A 12 kV vacuum interrupter has a floating metal shield inside two stacked alumina tubes. This part carries the shield where the tubes meet.

- **Tubes:** 88 mm outside, 78 mm bore, ends ground flat with 0.4 mm chamfers. The lower tube's top face is the datum.
- **Shield:** a cylinder 70 mm outside and about 0.17 kg. It is slid in from below until its top stands 48.5 mm above the datum.
- **Clearance:** touch the alumina only on the tube ends; whatever runs along the bores stays 3 mm clear. Nothing may stand out beyond 88 mm.
- **Seal:** vacuum inside, atmosphere outside, for life. Air presses the tubes together with 0.1 N/mm² x 6080 mm² = 608 N.
- **Assembly:** the stack is joined in a vacuum furnace at about 800 °C, and the alumina must not crack as it cools.
- **Number:** 6,000 a year. Small dies can be paid for.

The ring has to seal between two ceramics and hold the shield, yet not strain the alumina as the braze cools. Copper shrinks more than alumina: over 83 mm and some 760 K the difference is about 83 x 10e-6 x 760 = 0.6 mm. I therefore use oxygen-free copper only 0.5 mm thick, which is soft after the furnace and yields. Being oxygen-free, it also suits brazing and vacuum.

The flat flange reaches out to 88 mm, flush with the tubes, so the whole of both ground ends can be brazed. Its inner edge turns up into a collar 5.5 mm high with a 70.1 mm bore. That leaves 0.05 mm all round the shield for braze to fill. The collar is 71.1 mm outside and so stands 3.45 mm clear of the alumina. The bend's 2 mm outer radius forms a lead-in for the shield from below.

A small die blanks the ring from strip and draws up the collar.

The part in CadQuery (millimetres):

```python
"""Shield ring. Soft copper between the two tubes: it carries the arc shield clear of the alumina, and gives as the braze cools."""

import cadquery as cq

BOTTLE_D = 88
SHIELD_RING_T = 0.5
SHIELD_RING_H = 5.5
ARC_SHIELD = (70, 85, 54)
PLAY = 0.05

r, rim, t, h = ARC_SHIELD[0] / 2 + PLAY, BOTTLE_D / 2, SHIELD_RING_T, SHIELD_RING_H

result = (
    cq.Workplane("XZ")
    .moveTo(r, h)
    .lineTo(r, 4 * t)
    .tangentArcPoint((r + 4 * t, 0), relative=False)
    .lineTo(rim, 0)
    .lineTo(rim, t)
    .lineTo(r + 4 * t, t)
    .tangentArcPoint((r + t, 4 * t), relative=False)
    .lineTo(r + t, h)
    .close()
    .revolve(360, (0, 0, 0), (0, 1, 0))
)
```
